The operator of a dividing head locks the spindle by swinging this lever about an eighth of a turn. It stands out sideways from the head of a clamping screw and carries a ball knob.

Distances are from the screw's axis.

- Screw head: flat seat 15 mm across at 11.5 mm, with an M10 thread 15 mm deep below it.
- Ball knob: 20 mm, with an M6 thread 11 mm deep. Its centre lies 8 mm beyond its seating face.
- Torque on the screw: 8.9 Nm from a hand force of no more than 100 N at the ball's centre.
- It must not work loose from the screw, and must be fitted with a common spanner.
- Wet with coolant all day and handled with oily gloves.
- Quantity: 600 a year.

A torque of 8.9 Nm from 100 N needs an arm of 89 mm. The seat takes up 11.5 mm and the ball's centre adds 8 mm, so the bar between them is 70 mm long and the arm 89.5 mm.

It is turned from 14 mm bright C45 bar and blackened. The bar's full diameter forms the shoulder that seats on the screw head. The M10 stud is 12 mm long in a 15 mm thread and the M6 stud 10 mm in an 11 mm thread, so both ends seat on their shoulders and not on the bottom of the hole.

The weakest section is the 7.9 mm thread relief behind the shoulder. Without counting any help from the shoulder, 100 N × 80 mm over 48.4 mm³ gives 165 MPa, about half the yield of plain C45.

Two flats, 12 mm apart and 8 mm long, start 2 mm above the shoulder, so a spanner can pull the stud tight.

CAD program (CadQuery, mm):

```python
"""Clamp lever. z runs towards the ball from the shoulder, which lies 11.5 mm from the screw's axis."""

import cadquery as cq

EDGE = 0.5
FLATS_Z = (2, 10)
CLAMP_LEVER_L = 70
CLAMP_LEVER_D = 14
CLAMP_LEVER_M = 10

pitch = 1.5
stud = CLAMP_LEVER_M + 2
across = CLAMP_LEVER_D - 2

# The half section, as (radius, z)
m, d, length = CLAMP_LEVER_M / 2, CLAMP_LEVER_D / 2, CLAMP_LEVER_L
groove = m - 0.7 * pitch
section = [
    (0, -stud),
    (m - EDGE, -stud),
    (m, -stud + EDGE),
    (m, -2),
    (groove, -2),
    (groove, 0),
    (d - EDGE, 0),
    (d, EDGE),
    (d, length - EDGE),
    (d - EDGE, length),
    (2.3, length),
    (2.3, length + 1.6),
    (3, length + 1.6),
    (3, length + 10 - EDGE),
    (3 - EDGE, length + 10),
    (0, length + 10),
]

blank = cq.Workplane("XZ").polyline(section).close().revolve(360, (0, 0, 0), (0, 1, 0))

flats = (
    cq.Workplane("XY", origin=(0, 0, FLATS_Z[0]))
    .pushPoints([(0, side * (across / 2 + 5)) for side in (-1, 1)])
    .rect(40, 10)
    .extrude(FLATS_Z[1] - FLATS_Z[0])
)

result = blank.cut(flats)
```
